Each time a robot fetches a gripper, one pin on the robot's half sets where the gripper sits. This is that pin.
- It is held in an aluminium body, in a 4 mm hole 7.5 mm deep, and points down from a flat face. A 2.5 mm hole behind it lets it be driven out.
- It enters a hardened 5.00 mm bush with a 0.3 mm chamfer, flush in the opposite face. The faces touch when coupled.
- The hole below the bush ends 9.5 mm from the face.
- Play in the bush: 0.02 mm. Side load: 727 N.
- The halves may arrive 1 mm out of line.
- One million entries, greased, in workshop dust. 1,200 a year.

Long lead-in and short fit: the pin must find the bush from 1 mm away, then locate it without jamming. From the face it is 4.98 mm across for only 1.5 mm, then tapers to a 1 mm tip at 9.2 mm. The tip can miss the bush's centre by 2.3 mm and still enter.

It rubs in a hardened bush, so it is 440C too, turned, hardened and ground.

The shank is 4.02 mm by 7 mm, a 0.02 mm press fit with a chamfered end. The wider head forms a shoulder that stops on the body's face and sets the depth. The side load acts about 0.9 mm below that face, and 727 × 0.9 / 6.4 mm³ gives 102 MPa in the shank, far below what hardened steel bears.

The part in build123d (millimetres):

```python
"""Guide pin, drawn tip up: z = 0 is the body's face, and the shank lies below it."""

from build123d import *

PRESS = 0.02
GUIDE_D, GUIDE_PLAY, GUIDE_LAND, GUIDE_L, GUIDE_TIP_D = 5, 0.02, 1.5, 9.2, 1
GUIDE_SHANK_D = 4
GUIDE_SHANK_L = 7


def turned(points, mode=Mode.ADD):
    """Revolves a closed (r, z) outline about z."""
    with BuildSketch(Plane.XZ) as section:
        Polygon(*points, align=None)
    revolve(section.sketch, Axis.Z, mode=mode)


d = GUIDE_D - GUIDE_PLAY

r, shank = d / 2, (GUIDE_SHANK_D + PRESS) / 2
with BuildPart() as pin:
    turned([(0, -GUIDE_SHANK_L), (shank - 0.2, -GUIDE_SHANK_L), (shank, 0.6 - GUIDE_SHANK_L), (shank, 0), (r, 0),
            (r, GUIDE_LAND), (GUIDE_TIP_D / 2, GUIDE_L), (0, GUIDE_L)])

result = pin.part
```
